A hollow sheet-steel wall, 240 mm high, stands on an aluminium plate and encloses part of a vehicle's lift. Each end of it needs a foot, 240 a year in all, to hold it down. Inside the wall's end, the 3 mm sheet forms a side face, an end face and a return lip, with 89 mm clear between side and lip and inside bend radii of 3 mm. From the inner corner of side and end, two M6 threads in the 10 mm plate lie 20 mm from the end face, at 21 and 66 mm from the side face. A round guide begins 78 mm from the end face. The wall carries no lifting force, but someone may push its top sideways with 300 N. Screws are M6 x 16.

The worst case is the push at the top, right above one foot: 300 N × 240 mm = 72 Nm. With the foot tipping about its far edge, the more loaded screw pulls with nearly 1 kN.

A flat plate welded inside the wall does the job and doesn't show. I laser cut it from 6 mm S235, like the wall's own steel, so the two weld and coat together. It is 88.5 mm wide, which leaves 0.5 mm at the lip for fitting, and 40 mm deep, well short of the guide.

Beside a screw, 1 kN about 20 mm from the weld bends a section of 33 × 6²/6 = 200 mm³, about 100 MPa. At 6 mm the M6 x 16 screw also has the full 10 mm of the plate for its thread.

The two corners at the end face are rounded to 5 mm to clear the wall's bends. The holes are 6.6 mm.

The part in CadQuery (millimetres):

```python
"""Wall foot.

The origin lies on the line of the screws, at half thickness; the inner corner of the wall's side and end is at x = -46, y = 20.
"""

import cadquery as cq

panel_t = 3
plate_t = 6
lift_x = 219
lift_wall_w = 98
lift_y = 500
lift_wall_x0, lift_wall_x1 = lift_x - lift_wall_w / 2, lift_x + lift_wall_w / 2
cover_x = lift_wall_x1 - panel_t
wall_foot_y, wall_foot_screws = 477, (-25, 20)
CLEAR = {3: 3.4, 4: 4.5, 5: 5.5, 6: 6.6, 8: 9, 10: 11, 12: 13.5}

x0, x1, y1 = lift_wall_x0 + panel_t - lift_x, cover_x - panel_t - 0.5 - lift_x, lift_y - panel_t - wall_foot_y

result = (
    cq.Workplane("XY")
    .polyline([(x0, -y1), (x1, -y1), (x1, y1), (x0, y1)])
    .close()
    .extrude(plate_t / 2, both=True)
    .edges("|Z")
    .edges(">Y")
    .fillet(5)
    .faces(">Z")
    .workplane(origin=(0, 0, 0))
    .pushPoints([(u, 0) for u in wall_foot_screws])
    .hole(CLEAR[6])
)
```
